A slider in a hand orthosis is pulled back by a coil spring and forward by a nylon line of 0.4 mm, and this piece joins all three; twenty are needed a year. Taking the slider's front face and the axis of its 3 mm through hole as datum, the slider is 12 mm long and its top lies 5.2 mm above the axis, with a blind hole there of 1 mm, 2 mm deep and 2.5 mm behind the face. The spring's hook, of 0.4 mm wire, ends on the axis 19 mm behind the face and pulls with up to 2.8 N. The line is looped at the front, must slide freely from side to side, and pulls forward and about 60 degrees down, with about 4 N in each run, or twice that when one pair of fingers leads.

A single bent wire can hold the spring, guide the line and hook itself to the slider. I use 0.7 mm stainless wire with bends of 1 mm radius, which needs no tooling beyond a bending pin. The rear end is an eye 2.7 mm outside, so it threads through the 3 mm hole from the front. It has to turn until its end all but meets the shank, so that the spring's hook can't slip out. A turn of 310 degrees would be too many: the end would run 0.2 mm into the shank. The eye therefore turns through 295 degrees, which leaves a gap of 0.08 mm, too narrow for the hook's 0.4 mm wire.

At the front the wire rises 1.2 mm clear of the slider's face. That is three times the line's thickness, so the loop slides behind it and evens out its two runs. The wire then passes over the top and dips 1.5 mm into the blind hole. This claw takes whatever pull along the axis the spring and the line don't balance between them, and the lower edge of the 3 mm hole carries the line's downward pull. Glue at the claw only has to keep it from lifting.

The part in build123d (millimetres):

```python
"""Front link."""

from build123d import *

BLOCK_L = 90
BASE_H = 12.7
RAIL_T = 3
POST_H = 11
RAIL_TOP = BASE_H + RAIL_T
BLOCK_H = RAIL_TOP + POST_H
SLIDER_X = 3
HOLE_Z = 21.5
COIL_WIRE = 0.4
COIL_X = 22
COIL_L = 57.5
LINK_WIRE, LINK_R, LINK_EYE_ANGLE = 0.7, 1, 295  # the eye's end stops just short of the shank
LINK_BOW = 1.2  # the front link stands this far off the slider's face, and the line runs through behind it
CLAW_X = 2.5
CLAW_L = 1.5
LINK_TAIL = 4  # only for the link at the spring's other end, which isn't made here
LINK_EYE_GAP = LINK_R - (LINK_WIRE + COIL_WIRE) / 2  # from an eye's centre to the hook in it


def link_corners(end):
    """A spring link's corners from its end to its eye, whose centre is the origin; the shank runs along -x, under it."""
    if end == "front":
        face, top = SLIDER_X - COIL_X + LINK_EYE_GAP, BLOCK_H - HOLE_Z
        bow, claw = face - LINK_BOW - LINK_WIRE / 2, face + CLAW_X
        return [(claw, 0, top - CLAW_L), (claw, 0, top + LINK_R), (bow, 0, top + LINK_R), (bow, 0, -LINK_R), (0, 0, -LINK_R)]
    face = COIL_X + COIL_L + LINK_EYE_GAP - BLOCK_L - LINK_WIRE / 2
    return [(face, 0, -LINK_R - LINK_TAIL), (face, 0, -LINK_R), (0, 0, -LINK_R)]


end = "front"

with BuildPart() as link:
    with BuildLine() as path:
        shank = FilletPolyline(*link_corners(end), radius=LINK_R)
        with BuildLine(Plane.XZ):
            CenterArc((0, 0), LINK_R, -90, LINK_EYE_ANGLE)
    with BuildSketch(Plane(shank @ 0, z_dir=shank % 0)):
        Circle(LINK_WIRE / 2)
    sweep(path=path.wire())

result = link.part
```
